Each motor housing of a 100 g drone stands on one foot, which should grip a smooth floor and soften landings. Heights are from the floor, in mm, on the axis of the foot's hole.
- The housing's underside is at z 2.9, flat to a radius of 4.5.
- Its hole is 2.6 in diameter through a 1.0 thick floor, with a lead-in that opens to 3.4 at the underside.
- Above the floor there is room of radius 3.4 up to z 5.5. A motor ends at z 5.7 and must not be touched.
- The foot is pushed in by hand from below and must stay in through falls of 1 J.
- Quantity: 400,000 a year, four to a drone.

A soft thermoplastic elastomer gives grip and lets the foot hold itself in its hole, with no glue or screw. It is injection moulded, parted along its axis so that the barb is no undercut.

The pad is 4.7 mm across, enough to cover the hole's 3.4 mm lead-in, and 2.9 mm high, with its lower edge rounded to 0.9 mm. The stem fills the 2.6 mm hole. Above the floor a barb of 3.2 mm catches by 0.3 mm all round, with a 0.3 mm land so that its edge isn't a feather. From there the stem tapers to 2.2 mm, which starts it in the hole, and ends at z 5.5, 0.2 mm short of the motor. I estimate 20 N to push it in, to be tested.

The model, in CadQuery:

```python
"""Foot."""

import cadquery as cq

MOTOR_Z = 5.7
CUP_Z = 2.9
LEDGE = MOTOR_Z - 0.2
FOOT_D, FOOT_HOLE, FOOT_BARB, FOOT_LAND = 4.7, 2.6, 3.2, 0.3


def make_foot():
    return (
        cq.Workplane("XZ")
        .polyline([(0, 0), (FOOT_D / 2 - 0.1, 0), (FOOT_D / 2, CUP_Z), (FOOT_HOLE / 2, CUP_Z), (FOOT_HOLE / 2, CUP_Z + 1),
                   (FOOT_BARB / 2, CUP_Z + 1), (FOOT_BARB / 2, CUP_Z + 1 + FOOT_LAND), (FOOT_HOLE / 2 - 0.2, LEDGE), (0, LEDGE)])     # barbed stem
        .close()
        .revolve(360, (0, 0), (0, 1))
        .faces("<Z").edges().fillet(0.9)
    )


result = make_foot()
```
